Four driven nuts raise the load of a pallet robot. Each turns in a fixed housing, which is to be designed here. Heights are from the floor of the pocket that it stands in.

- Pocket: 92 across, 3 deep, with four screw holes on an 80 circle at 45 degrees. M6 screws come up through them and reach 12 mm above the pocket's floor.
- Bearings: two taper roller bearings 32008 X (40 x 68 x 19), back to back. The turning sleeve's shoulder bears on the upper one at height 70.
- A locknut, 56 across and 12 high, sets the bearings from below. The sleeve's thread for it ends at height 22.5.
- Shaft seal: 50 x 68 x 8, above the bearings.
- The sleeve's head, 64 across, turns from height 81 upward.
- Load: 7 kN along the axis, down or up.
- The grease must last for life. 4,000 a year.

This is a thick tube with a lip inside, so it is turned from heavy aluminium tube. At 7 kN the lip's face, a ring from 61 to 68 mm, sees 7,000 / 709 = 10 MPa, and steel would only add mass.

Both bearings' cups rest on that one lip, from above and from below, so it takes load in both directions. The upper face is at height 51, 19 below the sleeve's shoulder. The lip is 12 thick, which puts the lower bearing's underside at 20. That lies within the sleeve's thread, so the locknut can tighten.

The 68 mm bore goes on above the upper bearing to the top at 79. The seal presses into its last 8 mm, 1 mm clear of the bearing, and 2 mm remain under the turning head. With the closed pocket below, the grease stays in.

The outside is 91.92 to fit the pocket. The 12 mm wall leaves room for four M6 threads, 14 deep, in the foot.

CAD program (build123d, mm):

```python
"""Screw seat. The upper taper bearing carries the load; the lower one, which alone could bear 79 kN along its axis, holds the sleeve down against 7 kN. Both are packed with grease for life, between the seal and the pocket's floor."""

from math import cos, radians, sin
from build123d import *

clearance = 25
base_t = 6
floor_z = clearance + base_t
faced = 1  # how deep the plate with the pocket is let into the robot's floor
lift_base_t = 11
recess = 3
lift_base_z = floor_z - faced
seat_z = lift_base_z + lift_base_t
recess_z = seat_z - recess
seat_d, seat_h, seat_circle, seat_lip_d = 92, 79, 80, 61
bearing_d = 68
lower_cup_z, upper_cup_z = 77, 89  # the cups lie back to back on the seat's lip
metric = {3: (0.5, 3.4, 5.5, 6.7, 2.5), 4: (0.7, 4.5, 7, 9, 3), 5: (0.8, 5.5, 8.5, 11.2, 4), 6: (1, 6.6, 10, 13.4, 5), 8: (1.25, 9, 13, 17.9, 6), 10: (1.5, 11, 16, 22.4, 8),
          12: (1.75, 13.5, 18, 26.9, 10)}
hanging = (Align.CENTER, Align.CENTER, Align.MAX)


def circle_of(d, count, start=0):
    return [(d / 2 * cos(radians(start + 360 * k / count)), d / 2 * sin(radians(start + 360 * k / count))) for k in range(count)]


def turned(profile):
    """Revolves the (radius, z) profile about z."""
    with BuildSketch(Plane.XZ) as section:
        Polygon(*profile, align=None)
    revolve(section.sketch, Axis.Z)


def bores(places, d, depth):
    """Blind holes that run against each place's z axis."""
    with Locations(*places):
        Cylinder(d / 2, depth, align=hanging, mode=Mode.SUBTRACT)


def tapped(places, d, depth):
    """Blind threads, drilled two pitches deeper."""
    pitch = metric[d][0]
    bores(places, d, depth)
    bores(places, d - pitch, depth + 2 * pitch)


def underneath(points, z):
    return [Pos(x, y, z) * Rot(180, 0, 0) for x, y in points]


seat_bolts = circle_of(seat_circle, 4, 45)
seat_r = seat_d / 2 - 0.04
lip_z0, lip_z1 = lower_cup_z - recess_z, upper_cup_z - recess_z
screw_seat_profile = [(bearing_d / 2 + 1, 0), (seat_r - 0.5, 0), (seat_r, 0.5), (seat_r, seat_h - 2), (seat_r - 2, seat_h), (bearing_d / 2 + 1, seat_h), (bearing_d / 2, seat_h - 1),
                      (bearing_d / 2, lip_z1), (seat_lip_d / 2, lip_z1), (seat_lip_d / 2, lip_z0), (bearing_d / 2, lip_z0), (bearing_d / 2, 1)]

with BuildPart() as p:
    turned(screw_seat_profile)
    tapped(underneath(seat_bolts, 0), 6, 14)

result = p.part
```
